The drive of a circuit breaker is built on the bench between two upright steel plates, then slid into the truck and bolted to its rear wall. Two equal bars, one above the other, join the plates at the back and carry them on that wall.

- The plates are 10 mm thick and stand 220 mm apart, inside to inside. Each has one Ø11 hole for each bar, 12.5 mm in front of the wall.
- Shafts between the plates have only 0.4 mm of end float in all, so the bars set the distance.
- The rear wall is 4 mm sheet with two Ø11 holes for each bar, 70 mm to either side of the middle. Its bolts go in from behind, when the inside can no longer be reached.
- Contact springs press the drive down with up to 7800 N. Assume that the two bars take all of it.
- Indoors; 800 bars a year.

Each bar is a spacer and a row of threads in one. It is 25 mm square bar in S235, with the ends milled to 220 mm. Sawn ends would be too rough a gauge for shafts with 0.4 mm of float, and would not hold the plates square. Zinc plating is enough indoors.

The 25 mm square puts the end threads on the plates' holes, 12.5 mm from the wall. Each end is tapped M10, 20 mm deep, which leaves 7.5 mm of steel round the thread.

Two more M10 threads run right through, 70 mm from the middle, so the wall's bolts need no nuts inside. They stay about 10 mm clear of the end holes.

With four bolts in the wall, each carries 7800 / 4 = 1950 N across, or 34 MPa on the 58 mm² of an M10.

CAD program (CadQuery, mm):

```python
"""Frame bar."""

import cadquery as cq

plate_y = 110
bar_size = 25
bar_bolt_y = 70
PITCH = {10: 1.5}

result = cq.Workplane("XY").box(bar_size, 2 * plate_y, bar_size)

# Blind threads; the core hole runs three pitches further.
for end in ("<Y", ">Y"):
    result = (
        result
        .faces(end).workplane(origin=(0, 0, 0)).hole(10, 20)
        .faces(end).workplane(origin=(0, 0, 0)).hole(10 - PITCH[10], 20 + 3 * PITCH[10])
    )

bolt_holes = (
    cq.Workplane("YZ")
    .pushPoints([(-bar_bolt_y, 0), (bar_bolt_y, 0)])
    .circle(10 / 2)
    .extrude(bar_size, both=True)
)
result = result.cut(bolt_holes)
```
